On a CNC gantry the carriage runs in front of the beam and its ball screw lies on top, so something must reach back and join the two. From the middle of the carriage plate's rear face, y to the rear, the screw runs along x at y 68.1. Its nut housing, centred at x −15, has a top face 25 mm above the axis with M6 threads 24 mm apart in x and 50 mm in y; 1 mm of shims lies on it. A screw support rising 24 mm above the axis passes beneath. The carriage plate offers M6 screws at x 0 and ±37 and 5 mm dowels at x ±18.5, all 33 mm above the axis. Also carried are an M8 × 1 home switch at x 38, y 76.1, and a cable arm on M5 screws at x 0, y 66 and 78. Peak thrust is 2.2 kN; 60 a year.

A flat plate standing out from the carriage is the shortest link. I mill it from 6061-T6, 100 × 100 × 14 mm. Its underside is 26 mm above the screw's axis, so it passes over the support with 2 mm to spare.

The front edge takes three M6 threads, 15 mm deep. In 14 mm of thickness each has 4 mm of metal above and below. The thrust acts 68 mm behind the carriage: 2.2 kN × 68 mm = 150 N m. If one outer screw alone held this, 87 mm from the far edge, it would see 1.7 kN.

One dowel enters a round hole and the other a slot along x, so they fix the plate without fighting over their pitch.

Four 6.6 mm holes over the housing have counterbores 6.5 mm deep, which keep the heads clear of the cable arm. The switch and arm threads go straight through.

CAD program (CadQuery, mm):

```python
"""Nut bracket. Reaches back over the beam from the carriage plate (y = 0); the housing hangs under z = 0."""

import math
import cadquery as cq

X_TRAVEL = 1200
PITCH = {3: 0.5, 4: 0.7, 5: 0.8, 6: 1, 8: 1.25}
CLEAR = {3: 3.4, 4: 4.5, 5: 5.5, 6: 6.6, 8: 9}
TAP_DRILL = {3: 2.5, 4: 3.3, 5: 4.2, 6: 5, 8: 6.8}
COUNTERBORE = {3: 6, 4: 8, 5: 9, 6: 11, 8: 15}
M6_SINK = 6.5
DRILL_POINT = 140
RUN_OUT = 3  # pitches of drilled hole under a blind thread
LEAD_IN = 0.5
DOWEL = 5
DOWEL_DEEP = 8
SLIP = 0.02
DOWEL_SLOT = 7  # of two dowels, one slips into a hole and one into a slot
BEAM_PITCH = 38.1
BEAM_D = 2 * BEAM_PITCH
GUIDE_H = 30
X_THREAD = 1320
X_MOUNTS = 50
NUT_FLANGE = 10
HOUSING_ROWS = 24
FLOATING_L = 20
FLOATING_LAP = 4
SWITCH_D = 8
X_SHOULDER = -678
X_SCREW_Y = BEAM_D / 2
FLOATING_X = X_SHOULDER + X_THREAD - FLOATING_LAP + FLOATING_L / 2
X_FAR_FACE = FLOATING_X - FLOATING_L / 2
X_HOUSING_X = (X_SHOULDER + X_FAR_FACE + NUT_FLANGE) / 2  # both buffers are as far from their supports
BRACKET_W, BRACKET_D, BRACKET_T = 100, 100, 14
BRACKET_BOLT_X = 37
BRACKET_PIN_X = 18.5
BRACKET_THREAD = 15
DRAG_SCREW_Y = (36, 48)


def grid(dx, dy, x=0, y=0):
    """The four corners of a hole pattern about x, y."""
    return [(x + i * dx / 2, y + j * dy / 2) for i in (-1, 1) for j in (-1, 1)]


def pair(dx, y, x=0):
    """Two places dx to either side of x."""
    return [(x - dx, y), (x + dx, y)]


# bolts and pins lie in the front face, about the middle of its thickness
BRACKET_BOLTS = [(k * BRACKET_BOLT_X, 0) for k in (-1, 0, 1)]
BRACKET_PINS = pair(BRACKET_PIN_X, 0)
BRACKET_SCREW_Y = GUIDE_H + X_SCREW_Y
BRACKET_HOLES = grid(HOUSING_ROWS, X_MOUNTS, X_HOUSING_X, BRACKET_SCREW_Y)
X_SWITCH_AT = (X_FAR_FACE - X_TRAVEL / 2, BRACKET_SCREW_Y + SWITCH_D)  # sees the floating support at the right end
DRAG_TAPS = [(0, GUIDE_H + y) for y in DRAG_SCREW_Y]


def drill_tip(d):
    return d / 2 / math.tan(math.radians(DRILL_POINT / 2))


def turned(*points):
    """A solid of revolution about z through (radius, z) points."""
    return cq.Workplane("XZ").polyline(points).close().revolve(360, (0, 0), (0, 1))


def blind_thread(m, depth):
    """The room of a blind tapped hole that enters at z = 0."""
    core, floor = TAP_DRILL[m], depth + RUN_OUT * PITCH[m]
    return turned((0, 0), (m / 2, 0), (m / 2, -depth), (core / 2, -depth), (core / 2, -floor), (0, -floor - drill_tip(core)))


def blind_dowel_hole(fit):
    """The room of a reamed blind hole with its lead-in."""
    r, pilot, floor = (DOWEL + fit) / 2, DOWEL - 0.2, DOWEL_DEEP + 1
    return turned((0, 0), (r + LEAD_IN, 0), (r, -LEAD_IN), (r, -DOWEL_DEEP), (pilot / 2, -DOWEL_DEEP), (pilot / 2, -floor), (0, -floor - drill_tip(pilot)))


def front():
    """The front face, with its origin at mid-thickness."""
    return cq.Workplane("XZ", origin=(0, 0, BRACKET_T / 2))


bracket = (
    cq.Workplane("XY")
    .box(BRACKET_W, BRACKET_D, BRACKET_T, centered=(True, False, False))
    .faces(">Z").workplane(origin=(0, 0, BRACKET_T))
    .pushPoints(BRACKET_HOLES).cboreHole(CLEAR[6], COUNTERBORE[6], M6_SINK)
    .pushPoints(DRAG_TAPS).hole(5)
    .pushPoints([X_SWITCH_AT]).hole(SWITCH_D)
)

hole_pin, slot_pin = BRACKET_PINS
bracket = (
    bracket
    .cut(front().pushPoints(BRACKET_BOLTS).eachpoint(blind_thread(6, BRACKET_THREAD).val(), True))
    .cut(front().pushPoints([hole_pin]).eachpoint(blind_dowel_hole(SLIP).val(), True))
    .cut(front().pushPoints([slot_pin]).slot2D(DOWEL_SLOT + SLIP, DOWEL + SLIP).extrude(-DOWEL_DEEP))
)

# lead-in of the dowel slot
bracket = (
    bracket.faces("<Y")
    .edges(cq.selectors.BoxSelector(
        (BRACKET_PIN_X - DOWEL, -0.1, BRACKET_T / 2 - DOWEL),
        (BRACKET_PIN_X + DOWEL, 0.1, BRACKET_T / 2 + DOWEL),
    ))
    .chamfer(LEAD_IN)
)

result = bracket
```
